At the upper end of a computer's heat module, this part spreads a processor's 25 W, and a little from its chipset, from four 4 mm heat pipes into a layer of thermal gel, 0.8 mm thick and 3.5 W/mK, under the flat case lid. From the processor's centre, in mm, the pipes come in from below at x = ±3 and ±9, running back from y = 29, where their bend ends; four pillars with M3 threads in their tops carry it at (±20.5, ±9). Shoulder screws with 7 diameter heads at (±20.5, ±20.5) must still go in from above once the module is soldered together. Memory begins at x = -37 and a disk bracket at x = 32, and 2,000 are built a year.

The gel conducts far worse than metal, so area matters most. A plate of 55 x 90 mm fits between memory and disk bracket and keeps the drop through the gel, for the processor's heat, to 25 x 0.0008 / (3.5 x 0.0047) = 1.2 K.

It is 5 mm 6063-T6, milled from bar and nickel-plated for soldering. The pipe grooves are on the underside, 4 mm deep, so the pipes lie flush and 1 mm of metal separates them from the flat top.

Nothing may stand up into a 0.8 mm gap. The pillar screws therefore sit in 5.6 mm countersinks.

Four 7.5 mm holes over the shoulder screws let their 7 mm heads and the driver through. Without them the finished module couldn't be screwed to the board.

The model, in OpenSCAD:

```openscad
// Lid plate.

$fn = 96;

m3_clear = 3.4;
csk_d = 5.6;
plate_w = 55;
plate_t = 5;
lid_plate_l = 90;
pipe_d = 4;
pipe_x = [-9, -3, 3, 9];
cpu_pitch = 41;
access_d = 7.5;
cpu_screws = [for (x = [-1, 1], y = [-1, 1]) [x * cpu_pitch / 2, y * cpu_pitch / 2]];
heat_pillars = [for (x = [-1, 1], y = [-9, 9]) [x * cpu_pitch / 2, y]];
eps = 0.01;

module grooves() {
    rotate([90, 0, 0])
        linear_extrude(height = 2 * lid_plate_l, center = true)
            for (x = pipe_x)
                translate([x, -plate_t])
                    hull()
                        for (y = [-1, 1])
                            translate([0, y * pipe_d / 2])
                                circle(d = pipe_d);
}

module through_hole(d) {
    translate([0, 0, -plate_t - eps])
        cylinder(h = plate_t + 2 * eps, d = d);
}

// 90 degree countersink, open at z = 0
module csk_hole() {
    through_hole(m3_clear);
    translate([0, 0, -csk_d / 2])
        cylinder(h = csk_d / 2 + eps, r1 = 0, r2 = csk_d / 2 + eps);
}

difference() {
    translate([-plate_w / 2, -lid_plate_l / 2, -plate_t])
        cube([plate_w, lid_plate_l, plate_t]);
    grooves();
    for (p = cpu_screws)
        translate(p) through_hole(access_d);
    for (p = heat_pillars)
        translate(p) csk_hole();
}
```
